- Cuts grass on a robotic mower; it swings freely and must give way to stones.
- Three pivots on a disc, 63.5 from the spindle, which turns at 2,900 rpm in either direction.
- Each pivot is a shoulder 6 across and 1.3 long, between a screw head 11 across and a flat boss.
- The cut circle should be at least 175 across. A fixed ring surrounds it at radius 92.
- Folded inward, the blade must stay within the disc's radius of 75.
- The motor has only 50 W, so the edge must stay keen.
- Wet grass and sap; the owner replaces blades.
- 60,000 a year for new mowers.

A keen edge in wet grass means hardened stainless, so the blade is blanked from 0.6 mm 420 strip, hardened and ground.

It is 35 × 18, with its eye 9 from one end. The tip reaches 63.5 + 26 = 89.5, which gives a circle of about 180 and leaves 2 to the ring. Folded inward, the short end reaches 73, inside the disc.

Both long edges are ground at 15° from the upper face, with a land of 0.1. One edge serves each direction of rotation, so wear is shared.

The eye is 6.3 on the 6 mm shoulder, and 0.7 of height stays free, so sap and grit don't lock the blade. At 2.5 g it pulls outward with 0.0025 × 304² × 0.0725 = 17 N. Beside the eye that is about 3 MPa. Thickness is therefore not set by strength, and a thin blade hits with less energy.

The model, in CadQuery:

```python
"""Blade. About its eye, on z = 0."""

import math
import cadquery as cq

BLADE_L = 35
BLADE_W = 18
BLADE_T = 0.6
BLADE_EYE = 9


def slope(degrees):
    return math.tan(math.radians(degrees))


BLADE_HOLE, BLADE_BEVEL, BLADE_LAND = 6.3, 15, 0.1

half, run = BLADE_W / 2, (BLADE_T - BLADE_LAND) / slope(BLADE_BEVEL)

outline = (
    cq.Workplane("XY", origin=(BLADE_L / 2 - BLADE_EYE, 0, 0))
    .rect(BLADE_L, BLADE_W)
    .extrude(BLADE_T)
    .edges("|Z")
    .fillet(1)
)

blade = (
    cq.Workplane("YZ", origin=(-BLADE_EYE, 0, 0))
    .polyline([(-half, 0), (half, 0), (half, BLADE_LAND), (half - run, BLADE_T), (run - half, BLADE_T), (-half, BLADE_LAND)])
    .close()
    .extrude(BLADE_L)
    .intersect(outline)
    .cut(cq.Workplane("XY").circle(BLADE_HOLE / 2).extrude(BLADE_T))
)

result = blade
```
